- Closes the front of a robot's elbow housing, where the forearm tube turns. It holds a pair of bearings and carries the shaft seal.
- Datum: the housing's front face, distances forward.
- Housing bore 99.96 mm. The outer ring of the front bearing (70 × 100) lies 6 mm behind the face; the stack may be 0.3 mm narrow.
- Six M5 threads on a 128 mm circle, one of them at the very bottom.
- Seal 90 × 110 × 8. Its Ø90 track on the tube runs from 0.5 to 14 mm.
- A Ø152 shoulder of the tube turns from 14 mm on.
- The bearings push forward with up to 1.2 kN.
- Oil inside; dust and oil mist outside.
- Carries the fixed half of a zero mark, at the bottom of its rim.
- 1,500 a year.

One round part has to clamp the bearings, centre the seal and keep oil in. It is turned from thick aluminium tube, which leaves little to bore out.

The spigot is 6.6 mm long for a recess of 6 mm. It therefore always lands on the bearing ring, and the flange stands 0.6 mm off the housing, twice what the stack may be short. A flat gasket could not follow that gap, so an O-ring sits in a groove in the spigot and seals at any gap.

The spigot's 99.93 mm diameter slides in the bore and centres the seal, whose seat is 110 mm wide and 9 mm deep. The flange is 12 mm thick. With the gap it ends at 12.6 mm, 1.4 mm short of the turning shoulder.

Screws at only 2.5 N m give 2.5 / (0.2 × 0.005) = 2.5 kN each, 15 kN in all, against 1.2 kN. Their heads are sunk 5.5 mm, clear of the tube.

CAD program (CadQuery, mm):

```python
"""Nose ring. z = 0 is the flange's rear face, 0.6 in front of the housing's front face; z points forward, and y up."""

import cadquery as cq

CLEAR = {5: 5.5}  # ISO 273
LEAD_IN = 0.5
SLIP = 0.03  # off a pilot that slides into its bore
GRIP = 0.02  # of a pressed dowel, ring or hub
CLAMP_GAP = 0.6  # under a cap or gear that clamps bearing rings: a pair of them may be 0.3 narrow
MARK = (10, 3, 1.5)  # zero marks: length, width, depth. A pair stands in line at the zero of each axis, to set its turn count by

PILOT_H = 6
BEARINGS = {"71914": (70, 100, 16)}
TUBE_SEAL = (90, 110, 8)
RING_GROOVE = (2.6, 1.6)
RING_Z = -4.3  # where the groove in a pilot starts
TUBE_BEARING, TUBE_SHOULDER, NOSE_SPIGOT = BEARINGS["71914"], 91, PILOT_H
HOUSE_TUBE_SEAT_D = TUBE_BEARING[1] - 2 * GRIP  # P6: still tight when warm
NOSE_D, NOSE_T = 148, 12
NOSE_MARK = cq.Plane(origin=(0, -NOSE_D / 2, NOSE_T - 3), xDir=(0, 0, 1), normal=(0, -1, 0))

spigot_r = (HOUSE_TUBE_SEAT_D - SLIP) / 2  # its spigot centres the seal and clamps the outer rings, with the screws at 2.5 N m
spigot_end = -NOSE_SPIGOT - CLAMP_GAP
groove_r = TUBE_BEARING[1] / 2 - RING_GROOVE[1]  # its O-ring seals at any clamp gap
flange_r = NOSE_D / 2
bore_r = (TUBE_SHOULDER + 1) / 2
seal_r = TUBE_SEAL[1] / 2
seal_floor = NOSE_T - TUBE_SEAL[2] - 1

NOSE_PROFILE = [
    (spigot_r - LEAD_IN, spigot_end),
    (spigot_r, spigot_end + LEAD_IN),
    (spigot_r, RING_Z),
    (groove_r, RING_Z),
    (groove_r, RING_Z + RING_GROOVE[0]),
    (spigot_r, RING_Z + RING_GROOVE[0]),
    (spigot_r, 0),
    (flange_r, 0),
    (flange_r, NOSE_T - LEAD_IN),
    (flange_r - LEAD_IN, NOSE_T),
    (seal_r + LEAD_IN, NOSE_T),
    (seal_r, NOSE_T - LEAD_IN),
    (seal_r, seal_floor),
    (bore_r, seal_floor),
    (bore_r, spigot_end + LEAD_IN),
    (bore_r + LEAD_IN, spigot_end),
]

ring = cq.Workplane("XZ").polyline(NOSE_PROFILE).close().revolve(360, (0, 0), (0, 1))

# screw holes
ring = (
    ring.copyWorkplane(cq.Workplane("XY", origin=(0, 0, NOSE_T)))
    .polarArray(128 / 2, 30, 360, 6)
    .cboreHole(CLEAR[5], 10, 5.5)
)

# zero mark
mark = cq.Workplane(NOSE_MARK).workplane(offset=-MARK[2]).slot2D(*MARK[:2]).extrude(MARK[2] + 1)

result = ring.cut(mark)
```
